- Houses an infrared lamp and a light sensor that look down for stairs; three per robot, 150,000 a year.
- Datum: its seat in the chassis, heights in mm. The floor is at −17.8.
- Chassis pocket: 21.6 × 5.6 at the seat; its walls lean outward by 0.6° as they rise. Opening through its floor: 18 × 3, down to −1.5.
- Circuit board: 21.4 × 5.4, resting at +9.2. Lamp and sensor hang below it, 5.6 each side of the middle; a lead is soldered through the centre.
- Two windows: 6.9 × 3.1, reaching up to +3.4, from 2.65 to 9.55 each side of the middle, glued in. They are prisms: the top is highest at the inner end and slopes down to +1.1 outward. A foot of 6.15 × 2.6 on each reaches down through the opening to −1.5.
- No light may pass from lamp to sensor except by way of the floor.
- Dust below; no load but handling.

Stray light is the enemy, so the holder is moulded in ABS filled with carbon black, which stops infrared. Lamp and sensor each get their own tunnel, 7 × 3.2 mm, with outer walls of 1.1 mm.

A 1 mm floor across each tunnel has an opening of 4 × 2.4 mm. It trims the beam and also gives the window's high inner end a stop to be glued against.

Between the tunnels stands a block 5.2 mm wide. It continues 1.5 mm down through the chassis opening, level with the windows' faces, so light cannot creep from one window into the other. Its upper part is hollow to make room for the lead's solder joints, which leaves 1 mm of black wall on each side.

The tunnels open straight up and down, so a simple two-part mould makes them. The rectangular outline drops into the pocket with 0.1 mm to spare.

CAD program (CadQuery, mm):

```python
"""Cliff holder. Black, with a tunnel each for lamp and sensor; its block parts the two windows right down to their face.

Heights are over the floor that the robot stands on; the brief's datum, the seat, is at 17.8."""

import cadquery as cq

DRAFT = 0.6
PLAY = 0.2
CLIFF_L, CLIFF_W = 21.4, 5.4
CLIFF_FACE = 16.3
CLIFF_SEAT = 17.8
CLIFF_TOP = 27
CLIFF_SLOT, BARRIER = (9, 1.5), 2.6  # half sizes of the opening, and half the length of the black block between its two windows
OPTO_X = 5.6
BAFFLE_Z = 21.2

WALL = 1.1
TUNNEL_L, TUNNEL_W = CLIFF_L / 2 - WALL - BARRIER, CLIFF_W - 2 * WALL
TUNNEL_X = BARRIER + TUNNEL_L / 2


def level(z):
    return cq.Workplane("XY", origin=(0, 0, z))


def paired(z, x, length, width):
    return level(z).pushPoints([(-x, 0), (x, 0)]).rect(length, width)


outline = cq.Sketch().rect(CLIFF_L, CLIFF_W).vertices().fillet(0.8)
body = level(CLIFF_SEAT).placeSketch(outline).extrude(CLIFF_TOP - CLIFF_SEAT, taper=-DRAFT)
barrier = level(CLIFF_FACE).rect(2 * BARRIER, 2 * CLIFF_SLOT[1] - PLAY).extrude(CLIFF_SEAT - CLIFF_FACE)

lower_tunnels = paired(CLIFF_SEAT, TUNNEL_X, TUNNEL_L, TUNNEL_W).extrude(BAFFLE_Z - CLIFF_SEAT, taper=DRAFT)
upper_tunnels = paired(CLIFF_TOP, TUNNEL_X, TUNNEL_L, TUNNEL_W).extrude(BAFFLE_Z + 1 - CLIFF_TOP, taper=DRAFT)
baffle_openings = paired(BAFFLE_Z, OPTO_X, 4, 2.4).extrude(1)
# room for the lead's joints
joint_room = level(CLIFF_TOP).rect(2 * (BARRIER - 1), TUNNEL_W).extrude(CLIFF_SEAT + 1 - CLIFF_TOP, taper=DRAFT)

result = (
    body.union(barrier)
    .cut(lower_tunnels)
    .cut(upper_tunnels)
    .cut(baffle_openings)
    .cut(joint_room)
)
```
